- A short shaft that takes drive from a mitre gear out to a toothed-belt pulley in a robot's wrist, or back. Three per robot make 600 a year.
- Measured along the axis from the gear's apex:
  - gear, bore 10, keyed: 15 to 31
  - first bearing, 10 × 22 × 6: 31 to 37
  - lip seal for a 10 mm shaft: 38 to 45
  - second bearing, same size: 74 to 80
  - pulley, bore 10, keyed: 81.5 to 94.5
- It is inserted from the pulley end, after the bearings and seal are in place. Both inner rings slide onto it and are bonded with a retaining compound.
- An inner ring's shoulder is Ø13.8.
- Up to 5,125 rpm; 3.2 N m peak, reversing. Grease on the gear side, dry on the belt side.

Since the shaft goes in through both bearings, everything on the gear side must share one diameter. That gives Ø9.98 over most of its 80 mm, with a single collar near the pulley.

- **Collar:** Ø12.5 × 1.5. It stops against the second bearing's inner ring and spaces the pulley from it. At Ø12.5 it stays within the ring's Ø13.8 and can't touch the outer parts.
- **Keyseats:** 3 mm wide, 1.8 deep and 10 long, under the gear and the pulley. Each key presses with 3,200 / 5 / (1.2 × 7) = 76 MPa at peak.
- **Strength:** taken as a Ø8.2 round under the key, the shaft sees 3,200 × 16 / (π × 8.2³) = 30 MPa of torsion. The gear's teeth, at a mean radius of 15.5 and 15.5 from the apex, push with 3,200 / 15.5 = 206 N. At the keyseat's end, 12.5 further on, this bends the shaft with 206 × 12.5 × 32 / (π × 8.2³) = 48 MPa. Together that is √(48² + 3 × 30²) = 71 MPa. The bending reverses with every turn, so fatigue sets the limit. Doubled for the keyseat's corners, the stress is 142 MPa, and normalised C45 bears about 250 MPa in reversed bending.

C45 bears both. The shaft is turned from bar, the keyseats are milled, and the length under the seal is induction-hardened to at least 45 HRC and ground, since the lip would wear a groove in soft C45. A lead-in at each end eases the fit, and the one at the gear end spreads the lip.

The gear's keyseat passes through the lip as well, and sharp edges would be able to cut it. Its edges therefore have a radius of 0.2, which leaves the key 1.28 of flank in the shaft, still more than the 1.2 reckoned with above. At assembly the keyseat is filled flush with a plastic slip, which comes out at the gear end before the key goes in.

The model, in CadQuery:

```python
"""Cross shaft."""

import cadquery as cq

LEAD = 0.5
SLIP = 0.02
KEY_W, KEY_DEPTH = 3, 1.8  # DIN 6885 A
KEY_L, KEY_BEHIND = 10, 2  # their length, and their middle from a hub's set screw
KEY_ROUND = 0.2  # radius on the edges of the gear's keyseat, which passes through the seal's lip
MITRE_SCREW_AT = 25
PULLEY_W = 11.5
PULLEY_RIM_H = 1.5
SHAFT_D, SHAFT_END, ABUTMENT = 10, 14.5, 2.5  # SHAFT_END: from a mitre gear's apex; ABUTMENT: on a shaft's diameter, against an inner ring
COLLAR_L = 1.5
CARTRIDGE_END = 80  # the second bearing's face toward the pulley, from the apex
PULLEY_L = PULLEY_W + PULLEY_RIM_H
CROSS_SEAT = CARTRIDGE_END + COLLAR_L
CROSS_END = CROSS_SEAT + PULLEY_L
MITRE_KEY = MITRE_SCREW_AT - KEY_BEHIND
CROSS_KEYS = (MITRE_KEY, (CROSS_SEAT + CROSS_END) / 2)


def keyseat(z):
    """The cutter for a keyseat in the shaft, from its floor outward."""
    return (
        cq.Workplane("YZ", origin=(SHAFT_D / 2 - KEY_DEPTH, 0, z))
        .slot2D(KEY_L, KEY_W, 90)
        .extrude(KEY_W)
    )


r = (SHAFT_D - SLIP) / 2
collar_r = (SHAFT_D + ABUTMENT) / 2

# Turned half round, so that the seam of the surface lies clear of the keyseats
part = (
    cq.Workplane("XZ")
    .polyline([
        (0, SHAFT_END),
        (r - LEAD, SHAFT_END),
        (r, SHAFT_END + LEAD),
        (r, CARTRIDGE_END),
        (collar_r, CARTRIDGE_END),
        (collar_r, CROSS_SEAT),
        (r, CROSS_SEAT),
        (r, CROSS_END - LEAD),
        (r - LEAD, CROSS_END),
        (0, CROSS_END),
    ])
    .close()
    .revolve(360, (0, 0, 0), (0, 1, 0))
    .rotate((0, 0, 0), (0, 0, 1), 180)
)

for z in CROSS_KEYS:
    part = part.cut(keyseat(z))

# The mouth of the gear's keyseat
part = part.edges(
    cq.selectors.BoxSelector(
        (SHAFT_D / 2 - 0.5, -KEY_W, MITRE_KEY - KEY_L / 2 - 1),
        (SHAFT_D / 2 + 1, KEY_W, MITRE_KEY + KEY_L / 2 + 1),
    )
).fillet(KEY_ROUND)

result = part
```
